Upper shell of a hand truck's grip, where the palm rests and the thumb finds the release button. Heights are from the tops of the lower shell's four screw bosses.

- The bosses stand 33.5 mm each side of the middle and 5 mm in front and behind. Tapping screws, 2.9 x 13 mm, come up through them, heads seated 2 mm below datum.
- The lower shell's edge is at 5.5 mm across the middle and drops to -6 mm from 58 mm outward. The grip is 23.5 mm thick in the middle.
- The button is an oval of 38 x 17 mm, its top at 22.8 mm. Two tabs, 5 mm wide, reach 21 mm from the middle, with their upper faces at 16.2 mm. The cover must stop them against a light spring.
- A bar 3 mm thick lies lengthwise between the screws, its top at 15 mm, and moves 7 mm down.
- The hand presses with up to 60 N, in any weather.
- 100,000 a year.

The palm wants a smooth shell with no screw heads, and the screws already come from below. The cover is moulded in ABS with a 2.2 mm wall and parts on the seam with the lower shell, so everything inside lies along the mould's pull.

Four bosses run down to meet the lower ones. Their pilot holes start at 2.4 mm and give the screws 11 mm of thread. The bosses taper, and leave about 3.7 mm between front and rear ones for the 3 mm bar.

The button's opening is about 0.3 mm larger all round. A collar guides the button below the skin, and two notches in it, 5.8 mm wide, take the tabs. The notches' upper faces are the button's stop, so it can't fall out and needs no clip. The crown is at 22 mm, which leaves the button 0.8 mm proud for the thumb to find.

The opening's rim is rounded to a radius of 0.5 mm. At front and rear the grip's curve meets the opening's wall at only about 40°, and the thumb presses on this edge as it follows the button 7 mm down. Left sharp, it would dig into the thumb.

Strength in a fall is to be tested.

The model, in build123d:

```python
"""Grip cover. Heights here run up from the hand truck's axle: the tops of the lower shell's bosses, the brief's datum, are at 388 (BOSS_TOP)."""

from functools import cache
from math import radians, tan
from build123d import *

DRAFT = 0.75
STROKE = 7
GRIP_FOOT, GRIP_T = 364, (20, 23.5)
GRIP_OUTER = [(73.5, GRIP_FOOT), (74, 373), (74.3, 382), (71, 395), (59, 404), (35, 408), (0, 410)]
GRIP_INNER = [(47.5, GRIP_FOOT), (44.5, 373), (38, 378.5), (26, 380.5), (0, 381)]
GRIP_WALL, SEAM_LOW, SEAM_HIGH = 2.2, 382, 393.5
SCREW_X = 33.5
SCREW_Y = 5
BOSS_TOP = 388
BUTTON = (19, 8.5)
BUTTON_TOP = 410.8
TAB_T = 1.2
BAR = (BOSS_TOP + STROKE, 403)


def lean(height, angle=DRAFT):
    return height * tan(radians(angle))


def level(z, way=1, x=0, y=0):
    """A sketch plane at height z that looks up or down."""
    return Plane((x, y, z), x_dir=(1, 0, 0), z_dir=(0, 0, way))


def rib(x0, x1, y0, y1, root, tip, taper=DRAFT):
    """A drafted block, full size at the height of its root."""
    with BuildPart() as block:
        with BuildSketch():
            Rectangle(x1 - x0, y1 - y0)
        extrude(amount=abs(tip - root), taper=taper)
    return level(root, tip - root, (x0 + x1) / 2, (y0 + y1) / 2) * block.part


def post(x, y, d, root, tip):
    """A drafted round boss or core pin, full size at its root."""
    return Solid.make_cone(d / 2, d / 2 - lean(abs(tip - root)), abs(tip - root), level(root, tip - root, x, y))


def oval(y, a, b, root, tip):
    """A drafted elliptic boss or core, full size at its root."""
    less = lean(abs(tip - root), 1)
    return Solid.make_loft([Wire(Edge.make_ellipse(a - k, b - k, level(z, y=y))) for z, k in ((root, 0), (tip, less))])


@cache
def grip_form(inset=0):
    """The whole grip as one smooth bow, made smaller all round by inset."""
    outlines = [Edge.make_spline([(x, 0, z) for x, z in half] + [(-x, 0, z) for x, z in half[-2::-1]]) for half in (GRIP_OUTER, GRIP_INNER)]
    sections = []
    for k in range(25):
        outer, inner = (line @ (k / 24) + (line % (k / 24)).cross(Vector(0, way * inset, 0)) for line, way in zip(outlines, (1, -1)))
        thick = GRIP_T[1] - (GRIP_T[1] - GRIP_T[0]) * max(0, 1 - min(k, 24 - k) / 4) ** 2
        mid, out, up = (outer + inner) / 2, (outer - inner) / 2, Vector(0, thick / 2 - inset, 0)
        section = Edge.make_bezier(*[mid + out * u + up * v for u, v in ((1, 0), (1, 1), (0.6, 1.1), (-0.6, 1.1), (-1, 1), (-1, 0))])
        sections.append(Wire(section))
    front = Shell.make_loft(sections).face()
    sides = [front, front.mirror(Plane.XZ)]
    rims = [edge for side in sides for edge in side.edges() if edge.length < 60]
    form = Solid(Shell(sides + [Face(wire) for wire in Wire.combine(rims)])).fix()
    return form.split(level(GRIP_FOOT + inset)) if inset else form


def above_seam(rise=0):
    with BuildPart() as above:
        with BuildSketch(Plane.XZ) as side:
            right = [(47, SEAM_HIGH + rise), (58, SEAM_LOW + rise), (150, SEAM_LOW + rise), (150, 500)]
            Polygon(*right, *[(-x, z) for x, z in reversed(right)], align=None)
            fillet([v for v in side.vertices() if abs(v.X) < 50], 25)
        extrude(amount=60, both=True)
    return above.part


SCREWS = [(x, y) for x in (-SCREW_X, SCREW_X) for y in (-SCREW_Y, SCREW_Y)]


def button_opening():
    return oval(0, BUTTON[0] + 0.35, BUTTON[1] + 0.35, BAR[1] - 4, BUTTON_TOP)


with BuildPart() as inside:  # screw bosses and the button's collar
    add([post(x, y, 6.5, 412, BOSS_TOP) for x, y in SCREWS])
    add(oval(0, BUTTON[0] + 2, BUTTON[1] + 2, 413, BAR[1] - 1))
    add(rib(-BUTTON[0] - 4, BUTTON[0] + 4, -2.9, 2.9, BAR[1] - 2, BAR[1] + TAB_T), mode=Mode.SUBTRACT)
    add(grip_form(GRIP_WALL / 2), mode=Mode.INTERSECT)
with BuildPart() as cover:
    add(grip_form())
    add(grip_form(GRIP_WALL), mode=Mode.SUBTRACT)
    add(above_seam(), mode=Mode.INTERSECT)
    add(inside.part)
    add(button_opening(), mode=Mode.SUBTRACT)
    add([post(x, y, 2.4, BOSS_TOP, BOSS_TOP + 16) for x, y in SCREWS], mode=Mode.SUBTRACT)
    fillet([e for e in cover.edges() if e.bounding_box().min.Z > BUTTON_TOP - 5], 0.5)  # the opening's rim, where the thumb presses

result = cover.part
```
